A pressure washer's pump head carries a microswitch that stops the motor. This box keeps spray off it. Datum: the head's rear face, on the axis of the unloader's plug; z out of the head, y up, in mm.

- The plug has an M18 thread. Its 22 mm hexagon starts at z = 2.5 and can clamp the box. A socket 30 in diameter must reach it through the open box.
- The head has a flat side at x = −14, free for 22 along y, which can stop the box from turning.
- A lid closes the box at z = 71.5, with 2.9 mm tapping screws at x = ±20.5, y = 5.5. The switch hangs from it, within x = ±13 and y = −7 to 25.
- The hose outlet runs parallel at y = −32 and is 25.4 across its corners.
- Water that gets in must run out. Mains voltage inside: flame-retardant.
- 100,000 a year.

The plug clamps the box, so its floor must stay stiff under a tightened metal shoulder. I mould it in flame-retardant PA6 with 30% glass, which creeps less than an unfilled plastic.

The floor is 2.5 mm thick with an 18.5 mm hole for the plug. A 3 mm deep rib on its underside lies against the head's flat side with 0.05 mm of play, so the box can't turn while the plug is tightened.

The box is 37 x 48 mm at its rim, with 1.8 mm walls that taper inwards for the mould. At the floor 31 mm remains clear round the plug, enough for the 30 mm socket. The box is set 5.5 mm upwards, which makes room for the switch and keeps its lower wall clear of the outlet.

Bosses on the two sides take the lid's screws. A notch in the lowest part of the rim lets water out.

The model, in CadQuery:

```python
"""Switch box. Leaves room for a socket spanner round the plug."""

import cadquery as cq

WALL = 2.5  # of the floor
PORT_Z = 14
PLUG_THREAD = (18, 1.5)
BOX = (37, 48, 71.5)
BOX_Y = 5.5
BOX_SCREWS = [(-20.5, 5.5), (20.5, 5.5)]

w, d, h = BOX


def down(x, y, z):
    """A workplane that faces the head, along -z, with its local x along y and its local y along x."""
    return cq.Workplane("YX", origin=(x, y, z))


def rounded(w, d, corner):
    """A rectangle with round corners, for a workplane that faces the head."""
    return cq.Sketch().rect(d, w).vertices().fillet(corner)


# A notch in the rim, at the lowest point.
box_drain = down(0, BOX_Y - d / 2, h).rect(8, 4).extrude(1.5, taper=5)

screws = [(y, x) for x, y in BOX_SCREWS]
posts = down(0, 0, h).pushPoints(screws).circle(7.6 / 2).extrude(14, taper=1)
screw_holes = down(0, 0, h).pushPoints(screws).circle(2.5 / 2).extrude(12, taper=0.6)

# lies on the head's flat side, so that the box can't turn
key = down(-PORT_Z - 1.05, 0, 0).rect(22, 2).extrude(3, taper=0.6)

room = down(0, BOX_Y, h).placeSketch(rounded(w - 3.6, d - 3.6, 3.2)).extrude(h - WALL, taper=1)
plug_hole = cq.Workplane("XY").circle((PLUG_THREAD[0] + 0.5) / 2).extrude(WALL)

box = (
    down(0, BOX_Y, h)
    .placeSketch(rounded(w, d, 5))
    .extrude(h, taper=1)
    .union(key)
    .union(posts)
    .cut(screw_holes)
    .cut(room)
    .cut(plug_hole)
    .cut(box_drain)
)

result = box
```
